A robot's foot rolls by 15° each way, at up to 300° a second, about a pin that joins it to a block in the ankle. From the block's centre, the block reaches 14.94 mm to front and rear and can be bored to grip the pin; the foot's two lugs have dry-running bushes from 15 to 24 mm, with a bore of 10 mm in front and 12 mm behind, and a crossing axle has a 10.4 mm hole at the centre. The pin goes in from the heel, through a 17 mm hole, must not work its way out, and carries about 3 kN across its length, shared by both lugs; 100 are needed a year.

Dry bushes need a hard, smooth partner, and each step adds shock. The pin is therefore turned from 42CrMo4, hardened and tempered to about 40 HRC, which keeps it tough, and ground.

It is stepped. The front 10 mm part slides freely through the 12 mm rear bush and the crossing axle, and grips only in the block. The 12 mm part behind forms a shoulder that meets the block's rear face and stops the pin at the right depth.

An M5 thread in the front end takes a screw with a wide washer, so the pin can't back out. At 49 mm long it stands 0.5 mm past each lug, which leaves the washer clear of the foot.

The weakest section is at the block's front face, where the thread hollows the 10 mm part: 1.5 kN × 4.6 mm gives about 75 MPa.

CAD program (CadQuery, mm):

```python
"""Ankle pin. Runs through both lugs of the foot. It is pressed in from the heel until its shoulder meets the block; a washer screwed to its tip keeps it from backing out. The origin is the block's centre, and z points to the heel."""

import cadquery as cq

RUNNING_PLAY = 0.06
LEAD = 0.5
PITCH = {2: 0.4, 2.5: 0.45, 3: 0.5, 4: 0.7, 5: 0.8, 6: 1, 8: 1.25}  # ISO 261 coarse
WASHER = 1
PLATE = 8
ANKLE_CROSS = 30
ANKLE_PIN = 10
ANKLE_JOURNAL = 12
ANKLE_SCREW = (5, 10)
FORK_IN = ANKLE_CROSS / 2 + WASHER
FORK_OUT = FORK_IN + PLATE
ANKLE_PIN_HALF = FORK_OUT + 0.5


def tapped(body, d, depth):
    """Blind thread in the lower end; the tap drill goes two pitches deeper."""
    body = body.faces("<Z").workplane().hole(d, depth)
    return body.faces("<Z").workplane().hole(d - PITCH[d], depth + 2 * PITCH[d])


half, shoulder, (screw, length) = ANKLE_PIN_HALF, ANKLE_CROSS / 2 - RUNNING_PLAY, ANKLE_SCREW

journal = (
    cq.Workplane("XY", origin=(0, 0, shoulder))
    .circle(ANKLE_JOURNAL / 2)
    .extrude(half - shoulder)
    .faces("<Z").edges().chamfer(0.2)
    .faces(">Z").edges().chamfer(LEAD)
)
pin = (
    cq.Workplane("XY", origin=(0, 0, -half))
    .circle(ANKLE_PIN / 2)
    .extrude(half + shoulder)
    .faces("<Z").edges().chamfer(LEAD)
    .union(journal)
)
pin = tapped(pin, screw, length + 0.5)

result = pin
```
